A robot's inner link turns on a reducer below it and is steadied by a ball bearing above. This part stands on the link and carries that bearing. z = 0 is the face it stands on, the floor of a Ø124 pocket 33 mm deep in the link's top, on the shoulder's axis.

The link offers a Ø30 H7 bore and six M5 threads on Ø55; heads of other screws start at Ø91. The bearing is a 6007 (35 × 14), with its lower face at z = 46.2, held by a circlip DIN 471 35. It must run true to the reducer within 0.01 mm, which the machined link can't promise, so the part has to be adjustable.

Grease lies under the link's bore and must not escape. A screw with a 10 mm head has to come out along the axis without dismounting the part; an M14 × 1.5 taper plug closes that way.

Side load at the bearing: 850 N. Yearly need: 600.

Adjustment decides the foot. Its pilot is Ø29.6 in the Ø30 bore, so the part can be shifted 0.2 mm each way against a dial gauge before six M5 screws clamp its Ø68 × 7 flange. A loose pilot doesn't seal, so an O-ring groove in the underside runs round it, inside the screws.

The part is turned from 6061-T6. The shank is Ø41, which also gives the bearing its shoulder. At the shank's foot the load makes 850 N × 46 mm = 39 N m, or about 7 MPa in the Ø41 × Ø24 section, so aluminium is ample and saves weight on a moving link. The Ø35 seat is k5, with the circlip's groove right above the bearing.

A Ø24 bore runs down from the top and lightens the part. At its floor is the M14 thread, wide enough for the 10 mm screw head, and reached by a key through the bore.

The part in build123d (millimetres):

```python
"""Journal. Carries the inner link into the bracket's bearing"""

import math
from types import SimpleNamespace as Sizes
from build123d import *

LEAD_IN = 0.5  # chamfer on bores, spigots and shaft ends
METRIC = {  # pitch, tap drill, clearance hole, cap head across, key
    3: (0.5, 2.5, 3.4, 5.5, 2.5), 4: (0.7, 3.3, 4.5, 7, 3), 5: (0.8, 4.2, 5.5, 8.5, 4), 6: (1, 5, 6.6, 10, 5), 8: (1.25, 6.8, 9, 13, 6)}
MOTOR_80 = dict(frame=80, pilot=70, circle=90, screw=6, ear=8, shaft=19, reach=35, key=(6, 18), end_screw=6)
SHOULDER_MOTOR = Sizes(**MOTOR_80, stator=75, brake=0)  # 750 W
SHOULDER_GEAR = Sizes(ratio=50, teeth_d=81.3, pilot=110, outside=142, step=16, length=42, brim=4, roller=5, screw=5, tapped=12, ring_hole=5.5, inner_circle=100, outer_circle=132,
                      register=114, inner_seal=(86, 1.5), outer_seal=(117, 2), hub=30, cam=28, seal_d=47, motor=SHOULDER_MOTOR)
PORT_D = 14
OUTER_SCREWS = 12
SHOULDER_FLANGE = Sizes(gear=SHOULDER_GEAR, body=104, spigot=SHOULDER_GEAR.outside, seat=-6, lip=0, boss=2, circle=SHOULDER_GEAR.outer_circle, screws=OUTER_SCREWS, screw=SHOULDER_GEAR.screw, room=76, slotted=False)
SHELF_TOP = 162
SHOULDER_Z = SHELF_TOP - SHOULDER_FLANGE.seat
BRIDGE_TOP = 284
SUPPORT_BORE = 35
SUPPORT_WIDE = 14
WAVE_HIGH = 2.8
CARTRIDGE_PLATE = 4
JOURNAL_FLOAT = 0.4
CARTRIDGE_TOP = BRIDGE_TOP + CARTRIDGE_PLATE
SUPPORT_Z = CARTRIDGE_TOP - WAVE_HIGH - SUPPORT_WIDE
JOURNAL_PILOT, JOURNAL_RIM, JOURNAL_PLATE, JOURNAL_SHANK, JOURNAL_BORE, JOURNAL_CIRCLE = 30, 68, 7, 41, 24, 55
JOURNAL_GROOVE, JOURNAL_FLOOR = (33, 1.6), 10  # for circlip DIN 471 35; where its lightening hole ends
JOURNAL_SEAL = (36, 1.5)  # the O-ring in its foot, which keeps the reducer's grease in
SHOULDER_DECK = 15
SHOULDER_SEAT = SHOULDER_Z + SHOULDER_GEAR.length


def bolt_circle(d, count, start=0.0, centre=(0, 0)):
    turns = [math.radians(start + 360 * k / count) for k in range(count)]
    return [(centre[0] + d / 2 * math.cos(a), centre[1] + d / 2 * math.sin(a)) for a in turns]


def above(z, points):
    """Places on a face that looks up."""
    return [Location((x, y, z)) for x, y in points]


def revolved(*profile):
    """A solid of revolution about z through these (radius, z) corners."""
    with BuildPart() as part:
        with BuildSketch(Plane.XZ):
            Polygon(*profile, align=None)
        revolve(axis=Axis.Z)
    return part.part


def ring(bore, outside, low, top):
    return revolved((bore / 2, low), (outside / 2, low), (outside / 2, top), (bore / 2, top))


def point(d):
    """The length of a twist drill's point."""
    return d / 2 / math.tan(math.radians(59))


def drill(places, d, depth):
    with Locations(*places):
        add(revolved((0, 0), (d / 2, 0), (d / 2, -depth), (0, -depth - point(d))), mode=Mode.SUBTRACT)


def sink(places, d, depth, over=0.0):
    """Flat-bottomed holes, which also clear what stands over their mouth."""
    with Locations(*places):
        add(revolved((0, over), (d / 2, over), (d / 2, -depth), (0, -depth)), mode=Mode.SUBTRACT)


JOURNAL_SCREWS = bolt_circle(JOURNAL_CIRCLE, 6)


def journal_profile():
    """(radius, z) corners from the pilot up to the top; z = 0 lies on the link. The bearing's seat is k5."""
    c, low = LEAD_IN, SUPPORT_Z - SHOULDER_SEAT - SHOULDER_DECK
    pilot, rim, shank, fit, top = (JOURNAL_PILOT - JOURNAL_FLOAT) / 2, JOURNAL_RIM / 2, JOURNAL_SHANK / 2, SUPPORT_BORE / 2 + 0.005, low + SUPPORT_WIDE + 4
    return [(pilot - c, -4), (pilot, c - 4), (pilot, 0), (rim, 0), (rim, JOURNAL_PLATE - c), (rim - c, JOURNAL_PLATE), (shank + 1.5, JOURNAL_PLATE), (shank, JOURNAL_PLATE + 1.5),
            (shank, low), (fit, low), (fit, top - 1), (fit - 1, top)]


def o_ring_groove(size, z):
    bore, cord = size
    add(ring(bore - 0.4 * cord, bore + 2.4 * cord, z - 0.78 * cord, z + 0.78 * cord), mode=Mode.SUBTRACT)


profile = journal_profile()
top, clip = profile[-1][1], profile[-4][1] + SUPPORT_WIDE
with BuildPart() as journal:
    add(revolved((0, profile[0][1]), *profile, (0, top)))
    add(ring(JOURNAL_GROOVE[0], SUPPORT_BORE + 1, clip, clip + JOURNAL_GROOVE[1]), mode=Mode.SUBTRACT)
    drill(above(top, [(0, 0)]), JOURNAL_BORE, top - JOURNAL_FLOOR)
    sink(above(JOURNAL_FLOOR, [(0, 0)]), PORT_D, JOURNAL_FLOOR - profile[0][1])  # tapped M14 x 1.5
    o_ring_groove(JOURNAL_SEAL, 0)
    sink(above(JOURNAL_PLATE, JOURNAL_SCREWS), METRIC[5][2], JOURNAL_PLATE)

result = journal.part
```
